An operator standing beside a low floor machine reads and taps an 11.6 inch touch screen on its lid. The piece between the two must hold the screen leaning back, its face 40 degrees from level and the middle of its back 58.5 mm above the lid. The screen weighs 0.8 kg, is 276 mm wide and has M4 threads 6 mm deep in a 75 x 75 mm square. Four M4 screws come up through the lid from below, 132 mm apart across and 50 mm fore and aft, centred 5 mm behind the middle of the screen's back. Expect a hand to lean on a corner with 50 N. We build 200 a year.

Bent sheet suits 200 a year, and 1.5 mm 5052 is stiff enough once it is folded into a bridge. The sloping face is 110 mm wide and 96 mm long, which leaves about 10 mm beyond the 75 mm hole square at top and bottom. Two cheeks carry it, rising from about 28 mm at the front to 89 mm at the back; they set the 40 degrees.

Each cheek ends in a 20 mm foot turned outward, with two holes for M4 clinch nuts, because the screws come from below. Outward feet also widen the base: 50 N at the screen's edge, 138 mm out, pulls on the far foot with only 50 × (138 − 66)/132 = 27 N.

Front and back stay open, so a key reaches the four screen screws from behind the slope. The feet are bent before the cheeks.

CAD program (build123d, mm):

```python
"""Screen stand. A slope with the VESA holes between two cheeks, each with a foot.

Drawn where it stands in the machine: y runs back and z up from the floor. The lid's top is at z = 198.5,
the middle of the screen's back at (291, 235, 257).
"""

import math
from build123d import *

def grid(centre, across, along):
    """The four corners of a hole pattern."""
    return [(centre[0] + i * across / 2, centre[1] + j * along / 2) for i in (-1, 1) for j in (-1, 1)]


CLEAR = {3: 3.4, 4: 4.5, 5: 5.5, 6: 6.6}
CLINCH_HOLE = {3: 4.2, 4: 5.4}
COVER_T = 1.5
DECK_Z = 197
SCREEN_AT, SCREEN_TILT = (291, 235, 257), 40
VESA_HOLES = grid((0, 0), 75, 75)  # VESA 75
STAND_HALF, STAND_SLOPE, STAND_FOOT = 55, 96, 20
STAND_SCREWS = grid((SCREEN_AT[0], 240), 2 * STAND_HALF + STAND_FOOT + 2, 50)
SCREEN_PLANE = Plane(SCREEN_AT, (1, 0, 0), (0, -math.sin(math.radians(SCREEN_TILT)), math.cos(math.radians(SCREEN_TILT))))


def side(x):
    """Sketches in y and z, facing right."""
    return Plane.YZ.offset(x)


def front(y):
    """Sketches in x and z, facing forward."""
    return Plane.XZ.offset(-y)


def level(z):
    """Sketches in x and y, facing up."""
    return Plane.XY.offset(z)


def on(plane, points, way=1):
    """Places on a plane, facing along its normal or against it."""
    return [plane.location * Pos(*p) * Rot(0 if way > 0 else 180, 0, 0) for p in points]


def outline(plane, corners):
    """A polygon; a corner's third number is its radius."""
    with BuildSketch(plane) as sketch:
        Polygon(*(c[:2] for c in corners), align=None)
        for u, v, *radius in corners:
            if radius:
                fillet(sketch.vertices().sort_by_distance((u, v, 0))[0], *radius)
    return sketch.sketch


def bent(plane, path, t, hand=1):
    """The section of a sheet bent along a path; the metal lies left of the path, or right for hand = -1."""
    points = [Vector(*p) for p in path]
    ways = [(b - a).normalized() for a, b in zip(points, points[1:])]
    near, far = [], []
    for point, a, b in zip(points, ways[:1] + ways, ways + ways[-1:]):
        other = point + Vector(-a.Y - b.Y, a.X + b.X) * (hand * t / (1 + a.dot(b)))
        turn = hand * a.cross(b).Z
        radii = ([2 * t], [t]) if turn > 1e-6 else ([t], [2 * t]) if turn < -1e-6 else ([], [])
        near.append((point.X, point.Y, *radii[0]))
        far.append((other.X, other.Y, *radii[1]))
    return outline(plane, near + far[::-1])


def holes(plane, points, d, depth):
    """Holes from a face."""
    with Locations(*on(plane, points)):
        Hole(d / 2, depth)


x, base, cheek = SCREEN_AT[0], DECK_Z + COVER_T, 8
fore, aft = (SCREEN_PLANE.from_local_coords((0, s * STAND_SLOPE / 2, -cheek)) for s in (-1, 1))
across = Plane(SCREEN_AT, (1, 0, 0), -SCREEN_PLANE.y_dir)
with BuildPart() as part:
    extrude(bent(across, [(STAND_HALF, -cheek), (STAND_HALF, 0), (-STAND_HALF, 0), (-STAND_HALF, -cheek)], COVER_T), STAND_SLOPE / 2, both=True)
    for s in (-1, 1):
        wall = x + s * STAND_HALF
        extrude(outline(side(wall), [(fore.Y, base + cheek), (aft.Y, base + cheek), (aft.Y, aft.Z), (fore.Y, fore.Z)]), -s * COVER_T)
        extrude(bent(front(aft.Y), [(wall, base + cheek), (wall, base + COVER_T), (wall + s * STAND_FOOT, base + COVER_T)], COVER_T, -s), aft.Y - fore.Y)
    holes(SCREEN_PLANE, VESA_HOLES, CLEAR[4], COVER_T)
    holes(level(base), STAND_SCREWS, CLINCH_HOLE[4], COVER_T)

result = part.part
```
